This axle carries one road wheel between two rocking plates under a tracked machine. All distances are from the wheel's middle. The plates reach from 83 to 89 mm on each side and have 20.5 mm holes. Two bearings of 20 mm bore sit with their centres at 46 mm; their inner rings don't turn.

Outside each plate come a 3 mm washer and an M20 lock nut 24 mm high, which together clamp plates, collars and rings with 20 kN. A battery tray starts 130 mm inboard, so stay clear of it. The fitter can only reach the outboard end well, and needs to stop the axle turning there. Worst wheel load is 2.4 kN, in mud and water. Eight a machine, 1,200 a year.

With the load shared by two bearings, 1.2 kN acts 40 mm from each plate's centre: 48 N·m. A 20 mm bar sees 61 MPa, so the bearings' bore sets the diameter, and C45 has plenty in hand.

The plain part is 180 mm long and ground to f6, 0.020 to 0.033 mm under size. Zinc 5 to 8 µm thick then leaves it 0.004 to 0.023 mm under 20 mm, an easy fit for rings that don't turn; ground to h6, it could come out 0.016 mm over and jam in them. It runs through both plates, 178 mm over their outsides, and ends inside the washers, so no thread bears in a plate hole. A 4 mm relief follows, 16.4 mm in diameter; the 20 kN clamp gives 95 MPa there. Then comes M20 to each end.

Overall length is 250 mm. That leaves 9 mm beyond each nut and 5 mm to the battery tray. An 8 mm hexagon socket, 10 mm deep, in the outboard end holds the axle against the nuts. It is turned, threaded, ground and zinc-plated.

CAD program (CadQuery, mm):

```python
"""Road axle."""

import math
import cadquery as cq

AXLE_D = 20
ROAD_AXLE_L = 250
AXLE_RELIEF = 4
AXLE_SOCKET = (8, 10)
PLATE = 6
BOGIE_IN = 166


def tan(a):
    return math.tan(math.radians(a))


def spin(points):
    """Revolves a half section of (r, z) about z."""
    return cq.Workplane("XZ").polyline(points).close().revolve(360, (0, 0), (0, 1))


def both_ends(half):
    """A half section and its mirror image in z = 0."""
    return half + [(r, -z) for r, z in half[::-1]]


def axle(length, plain):
    """M20 on both ends; the plain middle runs through both plates and ends in the washers. A hexagon key in its outer end holds it against the nuts."""
    r, end, relief = AXLE_D / 2, length / 2, AXLE_D / 2 - 1.8
    flats, depth = AXLE_SOCKET
    shaft = spin(both_ends([
        (0, end),
        (r - 2, end),
        (r, end - 2),
        (r, plain / 2 + AXLE_RELIEF),
        (relief, plain / 2 + AXLE_RELIEF),
        (relief, plain / 2),
        (r, plain / 2),
    ]))
    drill = spin([
        (0, end),
        (SOCKET_DRILL[0] / 2, end),
        (SOCKET_DRILL[0] / 2, end - SOCKET_DRILL[1]),
        (0, end - SOCKET_DRILL[1] - SOCKET_DRILL[0] / 2 / tan(70)),
    ])
    hexagon = (
        cq.Workplane("XY", origin=(0, 0, end))
        .polygon(6, flats / math.cos(math.radians(30)))
        .extrude(-depth)
    )
    return shaft.cut(drill).cut(hexagon)


SOCKET_DRILL = (AXLE_SOCKET[0] + 0.2, AXLE_SOCKET[1] + 4)  # with room for the broach's chips
BOGIE_W = BOGIE_IN + 2 * PLATE
ROAD_AXLE_PLAIN = BOGIE_W + 2

result = axle(ROAD_AXLE_L, ROAD_AXLE_PLAIN)
```
